Where a robot's cable hose leaves the turning column, it needs a support that sticks out sideways. The column offers a flat pad facing down, with three M10 threads in a row 34 mm apart. The hose clamp stands on top of the new part on an M10 stud 10 mm long; its centre is 44 mm outward from that row and 12 mm to one side of the middle thread. Hose and cables together weigh about 6 kg, and fast moves can pull on the clamp with some 180 N. An end stop passes 16 mm below the pad as the column turns, so part and fasteners must stay above it. The place is dusty and sees some splashing.

Strength hardly matters here: 180 N × 44 mm = 8 N m, which puts about 9 MPa into a plate 100 mm wide and 10 mm thick, taken across its screw holes. The thickness comes from the thread, since it gives the clamp's M10 stud a full diameter of steel.

So the part is a flat S235 plate, laser cut, about 100 × 92 mm, without bends or welds. Its underside lies 10 mm below the pad, which leaves 6 mm to the passing stop. An ordinary M10 cap head is 10 mm high and would be struck. The three screws are therefore countersunk flush, and the plate is thick enough for their heads.

One outer corner is cut off at a slant and all corners are rounded. Tumbling takes off the sharp edges, and paint keeps rust away.

CAD program (CadQuery, mm):

```python
"""Outrigger. Carries the hose out from the column. Its screws are sunk, to pass over the end stop.

x and y count from the column's turning axis: the row of screws lies at y = -248, and outward is -Y. The underside is z = 0, and the pad lies on z = 10."""

import cadquery as cq

CLEAR = {3: 3.4, 4: 4.5, 5: 5.5, 6: 6.6, 8: 9, 10: 11, 12: 13.5, 16: 17.5, 20: 22}
SUNK_HEAD = {8: (17.92, 5, 3), 10: (22.4, 6, 4)}  # ISO 10642: head, key, depth of the socket

OUTRIGGER_SCREWS = [(x, -248) for x in (-34, 0, 34)]
OUTRIGGER_T = 10
LOOP_CLAMP_AT = (12, -292)

# corners (x, y, radius)
OUTRIGGER = [(50, -224, 8), (-50, -224, 8), (-50, -270, 20), (-10, -316, 16), (50, -316, 24)]

plate = cq.Workplane("XY").polyline([(x, y) for x, y, _ in OUTRIGGER]).close().extrude(OUTRIGGER_T)
for x, y, radius in OUTRIGGER:
    corner = cq.selectors.NearestToPointSelector((x, y, OUTRIGGER_T / 2))
    plate = plate.edges("|Z").edges(corner).fillet(radius)

# clamp
top = cq.Workplane("XY", origin=(0, 0, OUTRIGGER_T))
plate = plate.copyWorkplane(top).pushPoints([LOOP_CLAMP_AT]).hole(10)

# screws, sunk into the underside
underside = cq.Workplane(cq.Plane(origin=(0, 0, 0), xDir=(1, 0, 0), normal=(0, 0, -1)))
plate = (
    plate.copyWorkplane(underside)
    .pushPoints([(x, -y) for x, y in OUTRIGGER_SCREWS])
    .cskHole(CLEAR[10], SUNK_HEAD[10][0], 90)
)

result = plate
```
